This housing turns on a robot's foot and carries the shoulder at its side. Datum: where the vertical axis z crosses the level shoulder axis x; mm.

- Drive: a 170 cartridge pushed in from below. Its shoulder seats at z = -65.3, and twelve M6 screws on a 158 circle reach 12.5 beyond. Above that it is 136 across, with its circuit board's top at z = 28.3.
- A seal ring, 178 outside, presses into the same bore and stops at z = -130.3.
- Shoulder: this housing's face is at x = 118.7. On it lies a 0.15 friction shim, which carries the twist, and then the shoulder's flange, 145 across. The flange's 108 spigot enters 5 past the face, and four 6 mm pins on a 122 circle enter 3. A 1.5 O-ring lies at the spigot's root. A clamp with a 138 bore hooks 4.4 behind the face, and the rubber band over it, 178 outside, reaches 8.5 behind.
- A moulded lid, drawn to suit, snaps on above the board over 2 mm of foam.
- Twist at the side: 738 N m often, 1,010 when a brake grabs.
- Hose water; 2,000 a year.

The brief asks for a barrel with a port at its side, open at both ends. The hollow is 165 mm wide behind a 108 mm port, so a steel core couldn't be drawn. I cast it in A356 in a metal die round a sand core, then machine the fits and powder coat it with the fits, the threads and the port's lip masked: the shim grips only on bare, dry metal, and paint under the clamp would creep and slacken it.

Barrel and port are both 178 across, flush with the seal ring, with walls of 6.5 mm. Round the cartridge 4 mm remains, but only 2 mm beside the port, where the hollow dips past the cartridge's seat; that thin strip is about 4 mm high, with solid metal below it. A shelf 22 mm thick takes the twelve screws; their holes are about 18 deep and stay blind.

The top is cut at 18°, rising towards the port. At the port side the cut reaches z = 92, just over the port's crown at 89. At the far side it drops to 34, still above the board. Four cast pegs inside hold the lid.

The port's neck, 137 by 108, has a polar modulus of 310,000 mm³, so 1,010 N m gives 3.3 MPa.

The model, in build123d:

```python
"""Base joint housing, in the large size."""

from math import cos, dist, radians, sin, sqrt, tan
from types import SimpleNamespace
from build123d import *

SIZES = dict(
    name=("Large", "Medium", "Small"),
    r=(89, 75, 49.5),  # outer radius of the housing
    out=(141.3, 124.3, 89.3),  # crossing of the axes to the output clamp
    side=(118.7, 94, 70),  # crossing of the axes to the side clamp
    heel=(85, 71, 47),  # outer corner of the elbow
    throat=(13, 9, 7),  # inner corner of the elbow
    band=(17, 16, 14),  # width of the black band
    band_t=(2, 2, 1.6),
    wall=(6.5, 6.5, 5.8),
    port_wall=(9, 7, 5),  # end wall of a port
    shelf_d=(144, 119, 77),  # bore of the shelf that the drive is screwed to
    shelf_t=(22, 19, 12),
    cap_t=(2.4, 2.2, 1.6),
    cap_proud=(0.8, 0.8, 0.7),
    cap_bevel=((1.2, 6), (1.2, 5), (1.1, 4)),  # fall and width of the rim that slopes to the housing's skin
    ledge=(6, 5.5, 4),  # seat of the cap's gasket
    tab=(12, 12, 10),  # width of a snap tab
    nose_w=(6, 5, 4),  # width of the peg that it snaps over
    tab_t=(1.6, 1.6, 1.3),  # a tab is strained by about 2 per cent at most
    catch=(1.5, 1.4, 1.1),  # core and moulding together stray by 0.45, 0.45 and 0.35
    peg_h=(4, 4, 3.2),
    lip_d=(145, 120, 78),  # lips of the clamp joint
    lip_t=(2.4, 2.3, 1.8),  # rim of the conical lip
    port_lip=(4.4, 4.1, 3.5),  # a port's lip is flat, and its mate's has the whole wedge
    neck_d=(137, 113, 72),
    pilot_d=(108, 88, 52),
    pin=(6, 5, 4),  # pins that clock a clamp joint; its friction carries the torque
    shim=(0.15, 0.15, 0),  # friction shim between the faces, for which the conical lip's face stands back
    clamp_screw=((6, 20), (5, 16), (4, 12)),  # at 8.5, 5 and 3 N m they close the faces with 61, 43 and 31 kN
    clamp_root=(1, 1, 0.5),  # radius in the corners of the clamp's groove, whose floor clears the lips by as much
    clamp_x=(80, 66.8, 43.4),  # clamp screw from the axis
    clamp_seat=(7, 6, 5.5),  # its head from the split
    clamp_pocket=(12, 10, 8),
    flange_t=(17, 15.5, 13.5),  # output flange
    flange_floor=(2, 0.5, -1),  # floor of its relief
    out_screw=((6, 20), (5, 20), (3, 16)),
    out_seal=((160, 7), (135, 6), (86, 4)),  # outer diameter and width
    seal_lead=(2, 1.8, 1.3),  # rise of the cone that leads its lip onto the track
    gear=(40, 32, 20),  # frame size of the hat-type strain wave gear
    gear_d=(170, 142, 90),
    gear_l=(51, 42, 29),
    gear_pcd=(158, 132, 84),
    gear_screw=((6, 55), (5, 45), (3, 30)),
    keep_screw=((4, 40), (4, 35), (3, 25)),  # holds gear and motor together out of the housing
    race_w=(30, 24.5, 17.5),  # outer ring of the crossed roller bearing
    roller=(8, 7, 4.5),
    rollers=(44, 40, 40),
    brim_t=(4.5, 3.5, 3),  # flexspline's brim
    brim_d=(140, 116, 74),  # pilot inside the brim
    ring_d=(135, 110, 70),  # toothed output ring
    ring_pcd=(122, 100, 62),
    teeth_w=(17, 14, 10),
    bearing=((50, 65), (40, 52), (25, 37)),  # motor shaft bearings
    shaft_bore=(40, 30, 19),
    retainer=((48.9, 3, 0.8), (39, 2.4, 0.65), (24.3, 1.7, 0.55)),  # spiral ring: groove, width and thickness
    shaft_seal=((60, 80, 8), (45, 60, 7), (30, 40, 4)),
    key=((4, 10), (4, 10), (2, 6)),  # DIN 6885 A
    stator_d=(115, 94, 60),
    stack=(40, 30, 18),  # stacked and wound to order
    gap_d=(87, 70, 43),  # stator's bore
    rotor_bore=(72, 57, 33),
    winding=(5.5, 5.5, 3.5),  # height of the end windings
    rim=(2.8, 2.4, 1.8),  # bare rim of the stack
    slots=(24, 24, 18),
    poles=(28, 28, 20),
    case_d=(134, 113, 74),
    case_flange=(8, 8, 5),
    notch=(12, 10, 8),  # way for the motor and brake leads
    plate_t=(7, 6, 5),
    brake_d=(112, 92, 58),
    brake_l=(23, 14, 11),
    brake_pcd=(102, 83, 52.5),
    brake_screw=((4, 30), (3, 20), (2.5, 16)),
    post=((4, 30), (4, 25), (3, 18)),  # board standoffs
    post_pcd=(125, 104, 67),
    board_d=(136, 115, 75),
    peg_d=(3, 3, 1.7),  # holes for the sockets' pegs
    pegs=([(59.3, 8.4), (59.3, -8.4)], [(50.8, 3.85), (50.8, -3.85)], [(-7.8, 30), (-7.8, 25)]),
    terminals=([(-16, 41), (-18, 55), (-2, 34)], [], []),  # for the ring lugs of U, V and W; the smaller motors have plugs
    sink=((27, 9, 50), (18, 8, 44), (12, 6.4, 27)),  # heat bridge: its tip from the axis, leg and width
    guide=((37, 32), (27, 22), (16.5, 13)),  # cable guide tube
    guide_bearing=((35, 44, 5), (25, 32, 4), (15, 21, 4)),  # 6707, 6705 and 6702 carry its far end
    guide_press=(0.07, 0.06, 0.04),  # its interference in the output flange, IT7
    encoder_d=(56, 46, 31),  # output encoder ring
    nut_d=(74, 64, 47),  # collar of the motor encoder ring
    nut_slot=((6, 2.5), (6, 2.5), (5, 1.5)),  # width and depth of its slots
    grommet=((25, 4.5), (18, 3.5), (14, 3.5)),  # hole and bore
)
FLANK = 25  # conical lips, degrees
PORT_CHAMFER = 2.1
SLIP = 0.06  # clearance of pilots, on the diameter
PIN_OUT, PIN_PLAY, PIN_DEPTH = 3, 0.1, 5  # a pin meets its hole 2 after the spigot has entered
SEAL_CONE = 25  # degrees
CORE_FILLET = 2
SEAL_RIM = 2.5
BEARING_W = 7
SHAFT_NOSE = 2  # beyond the front bearing, for the retaining ring
WINDING_ROOM = 3
READER = (6, 8, 3)  # encoder read head
READER_GAP = 0.8
GEAR_SCREWS = 12
PINS = 4
PITCH = {2.5: 0.45, 3: 0.5, 4: 0.7, 5: 0.8, 6: 1, 8: 1.25}
CAP_SLANT = 40
EGG = [(1.13, 0), (1.0, 0.38), (0.6, 0.66), (0.15, 0.73), (-0.35, 0.63), (-0.68, 0.45), (-0.93, 0.2), (-1.02, 0)]
CAP_TABS = [(0.52, 0.615, 0.43), (-0.04, 0.665, 0.595)]  # along, across and height of a catch, in housing radii
GASKET_T = 2
CAP_PLAY = 0.7
PEG_RAMP = 30  # holds three times the gasket's push, and lets go when the lid is prised at its seam
COVER_SLANT = 18
COVERS = {"Large": SimpleNamespace(height=63, rise=6), "Small": SimpleNamespace(height=35, rise=3.5)}
TEE_FLANK, TEE_CROWN = 0.4, 0.02  # blends between barrel and side port, in housing radii


def stacked(s):
    """Adds the heights of a joint's parts above its output clamp."""
    s.mouth = s.band / 2 + SEAL_RIM
    s.gear_top = s.flange_t + s.gear_l
    s.race_z = s.gear_top - s.brim_t - s.race_w
    s.cam_top = s.flange_t + s.teeth_w + 1
    s.shelf = s.gear_top + s.case_flange
    s.stack_z = s.shelf + 1 + s.winding
    s.winding_top = s.stack_z + s.stack + s.winding
    s.case_top = s.winding_top + WINDING_ROOM
    s.plate_top = s.case_top + s.plate_t
    s.brake_z = s.plate_top - 1
    s.bearing_top = s.brake_z
    s.hub_top = s.bearing_top + s.key[1] + 1.5
    s.counter_top = s.brake_z + 0.12 * s.brake_l
    s.disc_t = 0.2 * s.brake_l
    s.magnet_z = s.brake_z + s.brake_l / 2
    s.relief_z = s.flange_t - BEARING_W - SHAFT_NOSE - 0.8
    s.guide_z = s.flange_floor - 1.5
    s.board_z = s.plate_top + s.post[1]
    s.track_z = s.board_z - READER[2] - READER_GAP
    s.shaft_top = s.track_z - 2.4
    s.tracks = (s.encoder_d / 2 - 3, s.encoder_d / 2 + 4)
    s.cam_bore, s.hub_bore = s.bearing[0] + 2, s.bearing[0]
    s.key_seats = [(s.cam_bore, (s.flange_t + s.cam_top) / 2), (s.hub_bore, (s.bearing_top + s.hub_top) / 2)]
    s.key_depth = 0.6 * s.key[0]
    s.pitch_d = s.gear * 2.54
    s.lip_root = s.lip_t + (s.lip_d - s.neck_d) / 2 * tan(radians(FLANK))
    s.port_chamfer = PORT_CHAMFER - s.shim
    s.rebate = s.cap_t + GASKET_T - s.cap_proud
    s.gear_thread = s.race_z + s.gear_screw[1] - s.shelf + 2
    s.head_sink = s.out_screw[0] + 0.5
    s.tube_bore = s.pilot_d - 10
    s.pin_seat = 2 * s.pin - PIN_OUT + 0.5
    s.track_start = s.band / 2 + s.seal_lead / tan(radians(SEAL_CONE))
    return s


LARGE, MEDIUM, SMALL = (stacked(SimpleNamespace(**{key: row[k] for key, row in SIZES.items()})) for k in range(3))
for size in (LARGE, MEDIUM, SMALL):
    size.cover = COVERS.get(size.name)
CAP_PLANE = Plane.XY.rotated((0, -CAP_SLANT, 0))


def polar(r, angle, z=0):
    return (r * cos(radians(angle)), r * sin(radians(angle)), z)


def corners(profile):
    """A closed profile of (r, z); a third number chamfers that corner, and a bare number is the radius of an arc."""
    out = []
    for k, p in enumerate(profile):
        if isinstance(p, tuple) and len(p) == 3:
            for q in (profile[k - 1], profile[(k + 1) % len(profile)]):
                share = p[2] / dist(p[:2], q[:2])
                out.append((p[0] + (q[0] - p[0]) * share, p[1] + (q[1] - p[1]) * share))
        else:
            out.append(p)
    return out


def section(profile):
    """The sketch of such a profile, to be revolved about z."""
    points = corners(profile)
    with BuildSketch(Plane.XZ) as sketch:
        with BuildLine():
            last, radius = points[0], None
            for p in points[1:] + points[:1]:
                if not isinstance(p, tuple):
                    radius = p
                    continue
                RadiusArc(last, p, radius) if radius else Line(last, p)
                last, radius = p, None
        make_face()
    return sketch.sketch


def tapped(m, depth):
    """A blind tapped hole below z = 0, drilled three pitches deeper."""
    core, floor = (m - PITCH[m]) / 2, -depth - 3 * PITCH[m]
    with BuildPart() as hole:
        revolve(section([(0, 0), (m / 2, 0), (m / 2, -depth), (core, -depth), (core, floor), (0, floor - 0.36 * core)]), Axis.Z)
    return hole.part


def pin_places(s):
    return [Pos(polar(s.ring_pcd / 2, k * 360 / PINS)) for k in range(PINS)]


def screw_circle(pcd, count):
    return [Pos(polar(pcd / 2, (k + 0.5) * 360 / count)) for k in range(count)]


def flat_lip(s, at=0):
    """A port's half of a clamp joint, from its face at z = at down to the edge of the band."""
    lip, neck = s.lip_d / 2, s.neck_d / 2
    return [(lip, at, 0.4), (lip, at - s.port_lip), (neck, at - s.port_lip), (neck, at - s.band / 2)]


def pin_sockets(s):
    """The holes below a port's face that the pins slip into."""
    r = (s.pin + PIN_PLAY) / 2
    with BuildPart() as socket:
        revolve(section([(0, 0), (r + 0.3, 0), (r, -0.3), (r, -PIN_DEPTH), (0, -PIN_DEPTH)]), Axis.Z)
    return [place * socket.part for place in pin_places(s)]


def blend(r, heel, throat, start, end, side=-1):
    """A patch of the blend between two crossing cylinders; its radius runs from throat inside to heel outside."""
    half, rows, weights = (end - start) / 2, [], []
    for angle, weight in ((start, 1), (start + half, cos(radians(half))), (end, 1)):
        p, y, _ = polar(r / weight, angle)
        c = (heel + throat) / 2 - (heel - throat) / 2 * p / r
        rows.append([(p, y, side * (p + c)), (p, y, side * p), (p + c, y, side * p)])
        weights.append([weight, weight * sqrt(0.5), weight])
    return Face.make_bezier_surface(rows, weights)


def legs(r, heel, throat, length, reach, side=-1):
    """The barrel along z and the side port along x, each cut off where the blend begins."""
    mid, lean = (heel + throat) / 2, 1 - (heel - throat) / 2 / r
    barrel = Solid.make_cylinder(r, length + 2 * r, Plane((0, 0, side * length), x_dir=(1, 0, 0), z_dir=(0, 0, -side)))
    port = Solid.make_cylinder(r, reach + 2 * r, Plane((reach, 0, 0), x_dir=(0, 0, side), z_dir=(-1, 0, 0)))
    return barrel.split(Plane((0, 0, side * mid), z_dir=(-lean, 0, side))), port.split(Plane((mid, 0, 0), z_dir=(1, 0, -lean * side)))


def elbow_skin(s, length=None, reach=None, under=0):
    """The solid elbow, or the one that lies a given depth under its skin."""
    shape = (s.r - under, s.heel - under, s.throat + under)
    barrel, port = legs(*shape, length or 2 * s.r, reach or 2 * s.r)
    faces = [*barrel.faces().filter_by(GeomType.CYLINDER), *port.faces().filter_by(GeomType.CYLINDER)]
    faces += [*barrel.faces().filter_by(Axis.Z), *port.faces().filter_by(Axis.X)]
    return Solid(Shell(faces + [blend(*shape, angle, angle + 120) for angle in (0, 120, 240)]))


def tee_skin(s, length=None, reach=None, under=0):
    """A barrel that runs on past its blended side port, before the top is cut at a slant."""
    r, flank, length, reach, top, faces = s.r - under, TEE_FLANK * s.r, length or 2 * s.r, reach or 2 * s.r, 1.5 * s.r + under, []
    for side, throat, end in ((-1, s.throat + under, length), (1, TEE_CROWN * s.r + under, top)):
        shape = (r, 2 * flank - throat, throat)
        barrel, port = legs(*shape, end, reach, side)
        faces += barrel.split(Plane.YZ).faces().filter_by(GeomType.CYLINDER)
        faces += port.split(Plane((0, 0, 0), z_dir=(0, 0, side))).faces().filter_by(GeomType.CYLINDER)
        faces += [*barrel.faces().filter_by(Axis.Z), blend(*shape, -90, 0, side), blend(*shape, 0, 90, side)]
    faces += port.faces().filter_by(Axis.X)
    faces += Solid.make_cylinder(r, length + top, Plane((0, 0, -length), x_dir=(0, 1, 0)), 180).faces().filter_by(GeomType.CYLINDER)
    for y in (-r, r):
        arcs = [Edge.make_tangent_arc((flank, y, 0), (-1, 0, 0), (0, y, z)) for z in (-flank, flank)]
        faces.append(Face(Wire([Edge.make_line((0, y, -flank), (0, y, flank)), *arcs])))
    return Solid(Shell(faces))


def egg_outline(s, inset, z):
    points = [Vector(s.r * a, s.r * b) for a, b in EGG + [(a, -b) for a, b in EGG[-2:0:-1]]]
    outline = Edge.make_spline(points, periodic=True)
    return Wire([Edge.make_spline([p + Vector(0, 0, inset).cross(outline.tangent_at(p)) + Vector(0, 0, z) for p in points], periodic=True)])


def egg(s, inset=0, low=0.2, high=1.4):
    """A prism on the cap's outline, square to the cap's plane; low and high are in housing radii."""
    return Solid.extrude(CAP_PLANE * Face(egg_outline(s, inset, low * s.r)), CAP_PLANE.z_dir * (high - low) * s.r)


def cover_plane(s):
    return Plane((0, 0, s.cover.height), x_dir=(cos(radians(COVER_SLANT)), 0, sin(radians(COVER_SLANT))), z_dir=(-sin(radians(COVER_SLANT)), 0, cos(radians(COVER_SLANT))))


def side_port(s):
    return Plane((s.side, 0, 0), x_dir=(0, 0, 1), z_dir=(1, 0, 0)).location


def cap_catches(s):
    """Where the four tabs catch, on the cap's plane: y points outward from a tab's face, z = 0 is the peg's underside."""
    return [Pos(a * s.r, way * (b * s.r - s.ledge), h * s.r - s.peg_h) * Rot(0, 0, 90 - 90 * way) for a, b, h in CAP_TABS for way in (1, -1)]


def cover_catches(s):
    x, y, _ = polar(s.r - s.wall, 55)
    return [Pos(a * x - 2, way * (y - s.tab / 2 - 3), -s.peg_h - 6) * Rot(0, 0, 90 - 90 * way) for a in (1, -1) for way in (1, -1)]


def peg(s, length):
    """The cast nose that a tab snaps over."""
    ramp = s.catch * tan(radians(PEG_RAMP))
    with BuildPart() as nose:
        with BuildSketch(Plane.YZ):
            Polygon((0, 0), (length, 0), (length, s.peg_h), (0, s.peg_h), (-s.catch, ramp + 0.6), (-s.catch, ramp), align=None)
        extrude(amount=s.nose_w / 2, both=True)
    return nose.part


def housing_room(s, skin, bend=False):
    """The cored hollow, from the shelf or the second port to the side port's end wall."""
    with BuildPart() as room:
        add(skin(s, under=s.wall))
        end = s.side - s.band / 2 - s.port_wall
        split(bisect_by=Plane.YZ.offset(end), keep=Keep.BOTTOM)
        split(bisect_by=Plane.XY.offset(-end if bend else s.shelf - s.out - s.r))
        fillet([edge for face in room.faces().filter_by(GeomType.PLANE) if abs(face.normal_at().Y) < 0.5 for edge in face.edges()], CORE_FILLET)
        if not bend:
            top = s.shelf + s.shelf_t - s.out
            revolve(section([(0, -3 * s.r), (2 * s.r, -3 * s.r), (2 * s.r, -0.8 * s.r), (s.r - 2, -0.8 * s.r, 2), (s.r - 2, top, 2), (0, top)]), Axis.Z, mode=Mode.SUBTRACT)
    return room.part


def pegs(s, skin):
    plane, places, length = (CAP_PLANE, cap_catches(s), 0.17 * s.r) if skin is elbow_skin else (cover_plane(s), cover_catches(s), 0.4 * s.r)
    with BuildPart() as noses:
        with Locations(*[plane.location * place for place in places]):
            add(peg(s, length + 4))
        add(skin(s, under=s.wall - 1.2), mode=Mode.INTERSECT)
    return noses.part


def cap_seat(s):
    """The rebate for cap and gasket, and the opening inside its ledge."""
    with BuildPart() as seat:
        add(egg(s, -CAP_PLAY))
        add(elbow_skin(s, under=s.rebate), mode=Mode.SUBTRACT)
        add(egg(s, s.ledge, low=0.22, high=1.3))
    return seat.part


def port_stub(s):
    with BuildPart() as stub:
        revolve(section([(0, 0), *flat_lip(s), (0, -s.band / 2)]), Axis.Z)
    return stub.part


def port_bores(s):
    """A port's pilot bore, H7, and its pin holes."""
    r, deep = s.pilot_d / 2, -s.band / 2 - s.port_wall - 1
    with BuildPart() as bores:
        revolve(section([(0, 0), (r + s.port_chamfer, 0), (r, -s.port_chamfer), (r, deep), (0, deep)]), Axis.Z)
        add(pin_sockets(s))
    return bores.part


def barrel_bore(s):
    """The gear's seat, H7, and the way through the shelf, from the mouth inward."""
    r, mouth, shelf = (s.gear_d + SLIP) / 2, s.mouth - s.out, s.shelf - s.out
    return [(r + 0.8, mouth), (r, mouth + 0.8), (r, shelf), (s.shelf_d / 2 + 0.5, shelf), (s.shelf_d / 2, shelf + 0.5), (s.shelf_d / 2, shelf + s.shelf_t + 1)]


s = LARGE
s = s
skin = tee_skin

with BuildPart() as housing:
    add(skin(s, s.out - s.mouth, s.side - s.band / 2))
    with Locations(side_port(s)):
        add(port_stub(s))
    add(housing_room(s, skin), mode=Mode.SUBTRACT)
    if skin is elbow_skin:
        add(cap_seat(s), mode=Mode.SUBTRACT)
    else:
        split(bisect_by=cover_plane(s), keep=Keep.BOTTOM)
    add(pegs(s, skin))
    bore = barrel_bore(s)
    revolve(section([(0, bore[0][1]), *bore, (0, bore[-1][1])]), Axis.Z, mode=Mode.SUBTRACT)
    with Locations(side_port(s)):
        add(port_bores(s), mode=Mode.SUBTRACT)
    with Locations(Pos(0, 0, s.shelf - s.out) * Rot(180, 0, 0)):
        with Locations(*screw_circle(s.gear_pcd, GEAR_SCREWS)):
            add(tapped(s.gear_screw[0], s.gear_thread), mode=Mode.SUBTRACT)

result = housing.part
```
